- Turns two eccentrics that raise a pallet deck; two such shafts share the load.
- Datum: middle of the shaft, z along it.
- Bearings 25 x 52 x 23, self-aligning, centred at z ±454.
- Eccentrics with 25 mm bore and an 8 mm key from 410 to 440 at each end; each carries 3.8 kN at z ±427.
- A duplex sprocket, 45 long, bore 35 with a 10 mm key, begins at z 311 on one shaft and at 356 on the other. One shaft design must serve both. Chain pull 3.1 kN, level.
- At the other end, near z -369 and -399, the shaft passes through another chain's loop. That chain may come within 14 mm of the axis.
- Torque 150 N m in a normal lift.
- 240 a year.

The chain loop settles one end: with 14 mm of room the shaft must be slim there, so it is 25 mm from z -344 outward. Between the shoulders it is 40 mm, for stiffness.

The sprocket's end is different. Its seat is 35 mm from z 311 to 410, long enough for either position, with one 90 mm keyway. With the sprocket inboard, pull and load together make about 320 N m there: 90 MPa in the keyed 35 mm section, against some 256 MPa if 25 mm ran right through. The seat ends at the eccentric and forms its shoulder. Just outside, the keyed 25 mm journal sees about 130 MPa.

These stresses reverse as the shaft turns and keyways raise them, so the steel is 42CrMo4. Each end is turned with its circlip grooves. All three keyways are milled in one line, which sets both eccentrics to the same angle, and the fits are ground.

The model, in CadQuery:

```python
"""Lift shaft. The sprocket's seat reaches to the eccentric; the other end is slim, and passes through the loop of an axle chain."""

import cadquery as cq

TOOTH_W = 9.1
SPROCKET_L = 30
KEY_SEAT = 4
JOURNAL_D = 25
LIFT_SHAFT_D = 40
LIFT_SHAFT_HALF = 474
JOURNAL_FIT = JOURNAL_D + 0.01  # k6, for the bearings and the keyed hubs
BEARING = (25, 52, 23)  # it aligns itself to the shafts, which slope by up to 27 minutes; its seat is 52 H7
SIDE_IN = 443
END_FLOAT = 0.3
BEARING_IN = SIDE_IN - END_FLOAT
BEARING_OUT = BEARING_IN + BEARING[2]
OUTER_CHAIN = 399
INNER_CHAIN = OUTER_CHAIN - SPROCKET_L
ROW_PITCH = 16.59
LIFT_SPROCKET_L = 45
OUTER_LIFT_CHAIN = 388
INNER_LIFT_CHAIN = OUTER_LIFT_CHAIN - LIFT_SPROCKET_L
LIFT_SEAT_D, LIFT_KEY, LIFT_KEY_SEAT, CAM_KEY = 35, (10, 8, 90), 5, (8, 7, 28)  # DIN 6885
LIFT_SEAT_FIT = LIFT_SEAT_D + 0.01  # k6
LIFT_SHOULDER = INNER_LIFT_CHAIN + (ROW_PITCH + TOOTH_W) / 2 - LIFT_SPROCKET_L
LIFT_KEY_Y = LIFT_SHOULDER + LIFT_KEY[2] / 2 + 3
SHAFT_SHOULDER = INNER_CHAIN + TOOTH_W / 2 - SPROCKET_L
CAM_IN = 410
CAM_OUT = 440
CAM_KEY_Y = (CAM_IN + CAM_OUT) / 2
LEAD_IN = 0.5
CIRCLIP = {20: (19, 2.6, 4), 25: (23.9, 3, 4.4)}  # DIN 471: groove, width, lug
CIRCLIP_SLOT = 1.3


def keyway(shaft_d, key, seat, *heights):
    """Closed DIN 6885 keyways on the +x side of a shaft that lies along z."""
    return (
        cq.Workplane("YZ", origin=(shaft_d / 2 - seat, 0, 0))
        .pushPoints([(0, z) for z in heights])
        .slot2D(key[2], key[0], 90)
        .extrude(key[1])
    )


def shaft_end(body_d, shoulder, half_length, grooves, seat=()):
    """Half section of one end of a shaft: shoulder, the corners of a thicker seat if it has one, and journal. Grooves are the lower edges of its circlip grooves."""
    r, floor = JOURNAL_FIT / 2, CIRCLIP[JOURNAL_D][0] / 2
    corners = [(body_d / 2, shoulder - 1), (body_d / 2 - 1, shoulder), *seat, (r, seat[-1][1] if seat else shoulder)]
    for z in grooves:
        corners += [(r, z), (floor, z), (floor, z + CIRCLIP_SLOT), (r, z + CIRCLIP_SLOT)]
    return [*corners, (r, half_length - 1), (r - 1, half_length), (0, half_length)]


def shaft_section(upper_end, lower_end):
    return cq.Workplane("XZ").polyline([*upper_end, *[(r, -z) for r, z in lower_end[::-1]]]).close()


LIFT_GROOVES = (CAM_IN - CIRCLIP_SLOT, BEARING_OUT)

r = LIFT_SEAT_FIT / 2
driven = shaft_end(LIFT_SHAFT_D, LIFT_SHOULDER, LIFT_SHAFT_HALF, LIFT_GROOVES[1:], [(r, LIFT_SHOULDER), (r, CAM_IN - LEAD_IN), (r - LEAD_IN, CAM_IN)])
result = (
    shaft_section(driven, shaft_end(LIFT_SHAFT_D, SHAFT_SHOULDER, LIFT_SHAFT_HALF, LIFT_GROOVES))
    .revolve(360, (0, 0, 0), (0, 1, 0))
    .cut(keyway(JOURNAL_D, CAM_KEY, KEY_SEAT, -CAM_KEY_Y, CAM_KEY_Y))
    .cut(keyway(LIFT_SEAT_D, LIFT_KEY, LIFT_KEY_SEAT, LIFT_KEY_Y))
)
```
